The thumb of a powered prosthetic hand closes when a bronze nut-rod is pushed out of it by this screw, in line with a gear motor. From the gearhead's face, a thrust bearing 5 × 10 × 4 mm lies at 0 to 4 mm and takes the 200 N of the grip; another, 6 × 12 × 4.5 mm, starts at 5.05 mm and takes pulls of up to 410 N from knocks. The gearhead's 3 mm shaft ends at 1.6 mm and goes on as a tang 1.66 mm thick to 3.6 mm; it brings 60 N mm. The No. 6-32 nut is 8 mm long and 5.45 mm across. Its near end moves from 6.4 mm, thumb open, to 16.2 mm, thumb shut, and a fixed tongue comes within 21.6 mm. The thumb must hold with the power off. Volume is 400 a year, in greased but unsealed surroundings.

Thrust acts both ways, so the screw carries a 10.5 mm collar, 1 mm thick, between the two bearings, with 0.05 mm of play. Journals of 4.99 and 5.99 mm centre their washers. The second is only 1 mm long, because the nut-rod itself enters that bearing when the thumb opens.

There is no room for a coupling. The motor's shaft sits 1.2 mm deep in a 3.05 mm bore, which centres the screw, and its tang turns a 1.7 mm slot beyond.

The part is turned from stainless 303, and the slot is milled. Its No. 6-32 thread locks itself: 4.8° of lead against 6.6° of friction. It ends 21.1 mm from the gearhead, 0.5 mm short of the tongue, and keeps over 4 mm of the nut engaged when the thumb is shut. A knock stresses the 2.5 mm root with 410 / 4.9 = 84 MPa.

The model, in OpenSCAD:

```openscad
// Thumb lead screw.

$fn = 96;
eps = 0.01;

PLAY = 0.05;
MOTOR_SHAFT_D = 3;
LEAD_D = 3.505;
LEAD_ROOT = 2.5;
RELIEF = 1.7;
COLLAR = 1;
THUMB_SEAT = COLLAR + 1;
CLOSING_THRUST = [5, 10, 4];
OPENING_THRUST = [6, 12, 4.5];
THUMB_COLLAR_D = 10.5;
THUMB_LEAD_LENGTH = 17.1;
// the gearhead's shaft centres the screw in a short bore, and drives it by a tang beyond
TANG_W = 1.7;
TANG = 2;
TANG_PILOT = 1.4;

// Revolves corners [diameter, z] about Z.
module turn(profile) {
    rotate_extrude()
        polygon([for (p = profile) [p[0] / 2, p[1]]]);
}

// From the collar over journal, relief and thread to the tip; the collar's rear face is at z = 0.
function lead_profile(length, journal_d, seat) = [
    [journal_d, COLLAR],
    [journal_d, seat - 0.3],
    [journal_d - 0.2, seat],
    [LEAD_ROOT, seat],
    [LEAD_ROOT, seat + RELIEF],
    [LEAD_D, seat + RELIEF],
    [LEAD_D, length - 0.5],
    [LEAD_ROOT, length],
    [0, length]
];

CLOSING_JOURNAL_D = CLOSING_THRUST[0] - 0.01;  // g6
OPENING_JOURNAL_D = OPENING_THRUST[0] - 0.01;  // g6
THUMB_JOURNAL = CLOSING_THRUST[2] - 0.4;

end = -THUMB_JOURNAL;
pilot = MOTOR_SHAFT_D + PLAY;

difference() {
    turn(concat(
        [
            [0, end + TANG_PILOT],
            [pilot, end + TANG_PILOT],
            [pilot, end],
            [CLOSING_JOURNAL_D - 0.6, end],
            [CLOSING_JOURNAL_D, end + 0.3],
            [CLOSING_JOURNAL_D, 0],
            [THUMB_COLLAR_D, 0],
            [THUMB_COLLAR_D, COLLAR]
        ],
        lead_profile(THUMB_LEAD_LENGTH, OPENING_JOURNAL_D, THUMB_SEAT)
    ));

    // takes the gearhead's tang
    translate([-3, -TANG_W / 2, end - eps])
        cube([6, TANG_W, TANG_PILOT + TANG + eps]);
}
```
